A rotary oil union stands in the middle of our slewing machine. Its body stays with the tracks, and its spindle has to turn with the deck. Your part makes it do so.

Datum: the slew axis and the deck floor's top face. The spindle ends in a flat head, 130 by 150, at 125 above the floor, with two M16 threads 35 either side of the axis. The floor plate is 25 thick and has a round opening of 320 about the same axis. An M16 thread in the floor is ready at 250 from the axis, in line with the other two.

The seals' drag isn't measured yet; allow 300 N·m, in both directions. Oil and dirt collect here. 20 a year.

300 N·m at a 250 mm radius is 1.2 kN sideways at the floor bolt. A single folded strip can take that, so there is nothing to weld: S355, 10 thick and 60 wide, laser-cut, folded twice and painted.

It lies on the spindle's head, runs out, steps down 124 and ends in a foot 1 above the floor. The step is centred 190 from the axis, which puts its inner face 25 beyond the opening's edge.

Beside the spindle's outer screw the strip bends edgewise: 1,200 × 215 / (10 × 60² / 6) = 43 MPa. The 124 drop also twists it with 149 N·m, about 83 MPa in shear. Together that is some 150 MPa, well under the steel's 355.

The bends have an inside radius of 15. The two holes over the spindle are 17.5 for M16, which lets the screws find their threads but leaves no play once they are tight. With a third such hole in the foot, a union that doesn't stand quite true to the deck would be forced sideways at every turn, against its own bearings and seals.

So the foot floats. Its hole is a slot 27 wide and 34 long, lengthwise, round a steel sleeve 26 outside, 17 inside and 12 long. An M16 x 35 screw clamps the sleeve to the floor under a washer of 50. With the drop of 124, that leaves the foot 4 of play each way along the bar, 0.5 each way across it, and 1 above and below.

CAD program (CadQuery, mm):

```python
"""Lock bar."""

import cadquery as cq

CLEAR = {4: 4.5, 6: 6.6, 8: 9, 10: 11, 12: 13.5, 16: 17.5, 20: 22, 24: 26}  # clearance holes, ISO 273 medium
UNION_TOP = 1170
FLOOR_Z = 1020
FLOOR_T = 25
FLOOR_TOP = FLOOR_Z + FLOOR_T

LOCK_BAR_BOLTS = [(-35, 0), (35, 0), (250, 0)]
LOCK_BAR_T = 10
FOOT_SLOT, FOOT_LIFT = (34, 27), 1  # round a sleeve 26 outside and 12 long, which is clamped to the floor


def make_lock_bar():
    """Turns the union's spindle with the deck; its foot floats, so that a union out of true isn't forced. The origin is on the slew axis at the top of the spindle's head, 125 above the deck floor."""
    drop, step, t = UNION_TOP - FLOOR_TOP - FOOT_LIFT, 190, LOCK_BAR_T
    r = 15  # inside radius of the bends
    R = r + t
    left, right = step - t / 2, step + t / 2  # faces of the upright

    bar = (
        cq.Workplane("XZ")
        .moveTo(-65, 0)
        .lineTo(left - r, 0)
        .tangentArcPoint((r, -r))
        .lineTo(left, R - drop)
        .tangentArcPoint((R, -R))
        .lineTo(290, -drop)
        .lineTo(290, t - drop)
        .lineTo(right + r, t - drop)
        .tangentArcPoint((-r, r))
        .lineTo(right, t - R)
        .tangentArcPoint((-R, R))
        .lineTo(-65, t)
        .close()
        .extrude(30, both=True)
    )
    bolt_holes = (
        cq.Workplane("XY")
        .workplane(offset=-t)
        .pushPoints(LOCK_BAR_BOLTS[:2])
        .circle(CLEAR[16] / 2)
        .extrude(3 * t)
    )
    foot_slot = (
        cq.Workplane("XY")
        .workplane(offset=-drop)
        .pushPoints(LOCK_BAR_BOLTS[2:])
        .slot2D(*FOOT_SLOT)
        .extrude(2 * t, both=True)
    )
    return bar.cut(bolt_holes).cut(foot_slot)


result = make_lock_bar()
```
